This body holds a servo motor's wound stator between two end housings and sheds its heat. Datum: front joint face and shaft axis; depths run rearward, x right and y up from the front.

- Stator: steel, 78.09 mm outside, 25.4 mm long, front end at depth 27.1; enters from the rear. Peak torque 3.61 N m, also when hot.
- A 3 x 6 mm dowel clocks it at depth 39.8 on +x, inner end 37.7 mm from the axis.
- Front flange: spigot 76.96 x 6 mm; M4 screws at (39.5, 23), (-23, 39.5), (-39.5, -23), (23, -39.5), reaching 7.9 mm in.
- Rear housing at depth 75.1: spigot 77.96 x 6 mm; M4 screws at (±39.5, 23), (±23, -39.5), reaching 8.4 mm in.
- Both neighbours are 89.4 mm square.
- M6 mounting screws with 10 mm heads lie outside it at (±35.4, ±35.4).
- Labels 19 mm wide on both x sides.
- 10,000 a year.

The section can stay the same from end to end, so this is a 6063-T6 extrusion, sawn slightly long and faced to 75.1 mm, square to the bores. It needs no draft, and the recessed corners for the M6 heads come free with the profile. The thinnest wall, about 3 mm, lies behind those recesses. Each side keeps a flat land 19.2 mm wide for a label, between two grooves 3.2 mm deep.

One chucking bores 77 mm in front and 78 mm behind, so both spigots and the stator share an axis. The 0.5 mm step stops the stator, and an undercut keeps its edge off the corner.

The stator is 0.09 mm oversize. Heating the housing by 140 K opens the bore about 0.26 mm, enough to drop it in. That grip fades after about 100 K of shared warming, so the dowel hole goes right through the wall and the pin can take the torque: 95 N at 38 mm radius. The M4 holes have 10 mm of thread, more than either screw reaches.

The model, in CadQuery:

```python
"""Stator housing. Z points forward along the shaft from the front joint face, so depths are negative; names in _AT count from the motor's mounting face, FLANGE_T further forward."""

from math import radians, tan
import cadquery as cq

FRAME = 89.4
HALF = FRAME / 2
LEAD_IN = 0.5
FLANGE_T = 9.9
HOUSING_END_AT = -85
HOUSING_L = -FLANGE_T - HOUSING_END_AT
LAND, FLUTE_IN, FLUTE_OUT, RIB_IN, RIB_OUT = 9.6, 14.5, 16.2, 19.5, 28  # across a side, from its middle
FLUTE_DEPTH, RECESS_R, EDGE_R = 3.2, 6, 0.8
TIE_OUT, TIE_ACROSS = 39.5, 23
FRONT_TIES = [(-TIE_OUT, -TIE_ACROSS), (-TIE_ACROSS, TIE_OUT), (TIE_OUT, TIE_ACROSS), (TIE_ACROSS, -TIE_OUT)]
REAR_TIES = [(-TIE_OUT, TIE_ACROSS), (TIE_OUT, TIE_ACROSS), (TIE_ACROSS, -TIE_OUT), (-TIE_ACROSS, -TIE_OUT)]
FRONT_BORE, STATOR_BORE = 77, 78
DOWEL_D = 3
DOWEL_GRIP = 0.02
TAP_DRILL = {2.5: 2.05, 3: 2.5, 4: 3.3, 5: 4.2}
M4_THREAD, M4_DRILLED = 10, 12.5
STACK_L = 25.4
STACK_AT = -37
STACK_MID_AT = STACK_AT - STACK_L / 2
RELIEF_W, RELIEF_DEPTH = 0.8, 0.25


def lean(depth, angle):
    return depth * tan(radians(angle))


def half_section(points):
    """A closed (r, z) outline to revolve about Z."""
    return cq.Workplane("XZ").polyline(points).close()


def tapped_hole(d, thread, drilled):
    """A blind tapped hole that goes down from z = 0, with its drill's point."""
    r = TAP_DRILL[d] / 2
    return half_section([
        (0, 0), (d / 2, 0), (d / 2, -thread), (r, -thread), (r, -drilled), (0, -drilled - lean(r, 20)),
    ]).revolve(360, (0, 0), (0, 1))


def cross_body(half, rib, length):
    """The body's square, with its corners recessed for the mounting bolts."""
    bar = cq.Workplane("XY").rect(2 * half, 2 * rib).extrude(-length).edges("|Z").chamfer(EDGE_R / 2)
    body = bar.union(bar.rotate((0, 0, 0), (0, 0, 1), 90))
    inner = cq.selectors.BoxSelector((-rib - 1, -rib - 1, -length), (rib + 1, rib + 1, 0))
    body = body.edges("|Z").edges(inner).fillet(RECESS_R)

    flute = [(half, LAND), (half, RIB_IN), (half - FLUTE_DEPTH, FLUTE_OUT), (half - FLUTE_DEPTH, FLUTE_IN)]
    for side in (1, -1):
        cutter = cq.Workplane("XY").polyline([(x, side * y) for x, y in flute]).close().extrude(-length)
        for angle in (0, 90, 180, 270):
            body = body.cut(cutter.rotate((0, 0, 0), (0, 0, 1), angle))
    return body


front_r, rear_r, shoulder = FRONT_BORE / 2, STATOR_BORE / 2, STACK_AT + FLANGE_T

# The stator comes from the rear and stops on the step
bore = half_section([
    (0, 0), (front_r + LEAD_IN, 0), (front_r, -2 * LEAD_IN), (front_r, shoulder), (rear_r + RELIEF_DEPTH, shoulder),
    (rear_r + RELIEF_DEPTH, shoulder - RELIEF_W), (rear_r, shoulder - RELIEF_W),
    (rear_r, 2 * LEAD_IN - HOUSING_L), (rear_r + LEAD_IN, -HOUSING_L), (0, -HOUSING_L),
]).revolve(360, (0, 0), (0, 1))
housing = cross_body(HALF, RIB_OUT, HOUSING_L).cut(bore)

front_hole = tapped_hole(4, M4_THREAD, M4_DRILLED)
rear_hole = front_hole.rotate((0, 0, 0), (1, 0, 0), 180)
for x, y in FRONT_TIES:
    housing = housing.cut(front_hole.translate((x, y, 0)))
for x, y in REAR_TIES:
    housing = housing.cut(rear_hole.translate((x, y, -HOUSING_L)))

housing = (
    housing.copyWorkplane(cq.Workplane("YZ", origin=(HALF, 0, STACK_MID_AT + FLANGE_T)))
    .cskHole(DOWEL_D - DOWEL_GRIP, DOWEL_D + 2 * LEAD_IN, 90, depth=HALF / 2)
)

result = housing
```
